The rudder stock of a small unmanned catamaran passes up through the hull's bottom. This piece carries its bearings and keeps the sea out.

Heights count up from the top of the rudder blade.

- Stock: 20 mm, stainless steel.
- Two acetal bushes, 30 mm outside and 30 mm long, each with a flange 3 mm thick and 38 across. One is pressed in from each end.
- A lip seal, 20 x 30 x 7 mm, sits under the upper bush.
- The tiller's underside is at 263.8 mm. The bushes' flanges need a little play to blade and tiller.
- The waterline is at about 115 mm.
- It is bonded into a collar at the hull's bottom and a plywood shelf at 230.5 mm. Both have 40.2 mm holes.
- Rudder force 200 N, acting 135 mm below the blade's top.
- The steering ram pushes and pulls the tiller fore and aft with up to 300 N, at 292 mm.
- Salt water inside, up to the waterline.
- 24 a year.

Taking the rudder's force to the bushes' centres, 227 mm apart, the lower one carries 200 x 381 / 227 = 340 N and the upper one 140 N. The ram's full 300 N, 273 mm above the lower bush's centre, adds up to 300 x 273 / 227 = 360 N to the upper one and 60 N to the lower. That makes 500 N and 400 N at most, or 0.8 MPa on the upper bush's 20 x 30 mm. Those are light loads, so corrosion and bonding choose the material. PVC does not corrode in salt water, and it takes adhesive at collar and shelf. Its bores are turned, since bushes and seal are pressed in.

Between blade and tiller there are 263.8 mm. Less two 3 mm flanges and 0.8 mm of play, the tube is 257 mm long. Its top then stands some 145 mm above the waterline, so the seal only meets splashes and surges.

The outside is 40 mm. Each end is bored to 30 mm: 31 mm deep below for the bush, and 37.2 above for bush and seal. Between them the bore is 26 mm, which leaves shoulders and a 7 mm wall, and clears the stock by 3 mm all round.

The model, in CadQuery:

```python
"""Rudder tube. z = 0 is its lower end, 3.5 above the top of the rudder blade."""

import cadquery as cq

RUDDER_TUBE_L = 257
RUDDER_TUBE_D = 40
BUSH_L = 30


def make_rudder_tube():
    lower_seat = cq.Workplane("XY").circle(15).extrude(BUSH_L + 1)
    upper_seat = (
        cq.Workplane("XY")
        .workplane(offset=RUDDER_TUBE_L - BUSH_L - 7.2)
        .circle(15)
        .extrude(BUSH_L + 7.2)
    )
    return (
        cq.Workplane("XY")
        .circle(RUDDER_TUBE_D / 2)
        .circle(13)
        .extrude(RUDDER_TUBE_L)
        .cut(lower_seat)
        .cut(upper_seat)
        .faces("<Z or >Z")
        .edges()
        .chamfer(0.5)
    )


result = make_rudder_tube()
```
